Needed: 800 pistons a year for a spring-return air cylinder that advances a suction cup. Heights are from the bore's floor with the piston at rest.

- Hard anodised bore, 12 mm. Seal: O-ring 9 × 1.5.
- Air enters by a 5 mm side hole centred at 3 mm. It must reach the piston's underside at rest, and the seal must stay above the hole.
- The stroke is 10 mm, ended by a flat nose on the cap at 34 mm.
- A return spring, 9.2 mm inside, sits on the piston at 9.5 mm and needs guiding. It pushes with 19 to 28 N.
- The steel rod is 5.97 mm in diameter with a 7 mm long M4 stud. Its shoulder sits at 19 mm. The joint is tightened to 1 N m before the piston enters the bore.
- Side load on the cup puts about 45 N on the piston and bends the rod.

Air must get under the piston at rest, so it stands on a foot 8 mm across and 3 mm high, with a 2 mm wide ring of space around it. The head above is 11.92 mm in diameter. Its groove starts at 6.3 mm, clear of the port, and is 1.25 mm deep from the bore, so the 1.5 mm cord is squeezed.

From the head a boss of 8.5 mm runs up inside the spring to 24 mm. It guides the coils, and after 10 mm it meets the cap's nose.

The rod's M4 stud would be a poor place for bending. The boss therefore has a 6 mm socket, 5 mm deep, that takes the rod at full diameter, with the thread below it. A 1.5 mm slot across the foot takes a screwdriver to tighten the joint.

Brass C360 turns cleanly and slides well on the anodised bore. Head, groove, socket and thread come from one chucking.

The model, in CadQuery:

```python
"""Cylinder piston."""

import math
import cadquery as cq

PITCH = {3: 0.5, 4: 0.7, 5: 0.8, 6: 1, 12: 1}
DRILL_POINT = 140
EDGE, FINE_EDGE = 0.5, 0.3  # chamfers of outlines, slots and bores, and of small pieces and holes
CYL_BORE, CYL_FLOOR, CYL_STROKE = 12, 3, 10
CYL_SEAT_Z = 39
GLAND_NOSE = 2
BUSH_D = 6
GROOVE_W = 2
GROOVE_DEPTH = 1.25
PISTON_PLAY = 0.08  # the hard anodising of the bore takes 0.025 of it
PISTON_FOOT_D, PISTON_FOOT, PISTON_HEAD, PISTON_GROOVE, PISTON_BOSS_D = 8, 3, 9.5, 6.3, 8.5
PISTON_SLOT_W, PISTON_SLOT = 1.5, 1.5  # for the screwdriver that tightens the piston on its rod, at 1 N m
PISTON_L = CYL_SEAT_Z - GLAND_NOSE - CYL_FLOOR - CYL_STROKE
PISTON_SOCKET = 5  # takes the rod at its full diameter, so that the stud bears no bending
PISTON_THREAD, PISTON_TAP, PISTON_DRILL = 4, 8.5, 11  # below the socket


def turned(points):
    """A round piece from its half section (radius, z)."""
    return cq.Workplane("XZ").polyline(points).close().revolve(360, (0, 0, 0), (0, 1, 0))


def ring_groove(bore, r, z):
    floor = bore / 2 - GROOVE_DEPTH
    return [(r, z), (floor, z), (floor, z + GROOVE_W), (r, z + GROOVE_W)]


def piston_section():
    """The foot keeps the port open; the boss guides the spring and ends the stroke on the cap."""
    r = (CYL_BORE - PISTON_PLAY) / 2
    return [(PISTON_FOOT_D / 2, 0), (PISTON_FOOT_D / 2, PISTON_FOOT), (r - EDGE, PISTON_FOOT), (r, PISTON_FOOT + EDGE), *ring_groove(CYL_BORE, r, PISTON_GROOVE),
            (r, PISTON_HEAD), (PISTON_BOSS_D / 2, PISTON_HEAD), (PISTON_BOSS_D / 2, PISTON_L)]


def bore_section():
    """The rod's socket with its lead-in, the thread, and the tapping drill with its point."""
    socket_z = PISTON_L - PISTON_SOCKET
    tap_r = (PISTON_THREAD - PITCH[PISTON_THREAD]) / 2
    tip = tap_r / math.tan(math.radians(DRILL_POINT / 2))
    return [
        (0, PISTON_L),
        (BUSH_D / 2 + FINE_EDGE, PISTON_L),
        (BUSH_D / 2, PISTON_L - FINE_EDGE),
        (BUSH_D / 2, socket_z),
        (PISTON_THREAD / 2, socket_z),
        (PISTON_THREAD / 2, socket_z - PISTON_TAP),
        (tap_r, socket_z - PISTON_TAP),
        (tap_r, socket_z - PISTON_DRILL),
        (0, socket_z - PISTON_DRILL - tip),
    ]


slot = cq.Workplane("XY").box(CYL_BORE, PISTON_SLOT_W, PISTON_SLOT, centered=(True, True, False))

piston = (
    turned([(0, 0), *piston_section(), (0, PISTON_L)])
    .cut(turned(bore_section()))
    .cut(slot)
)

result = piston
```
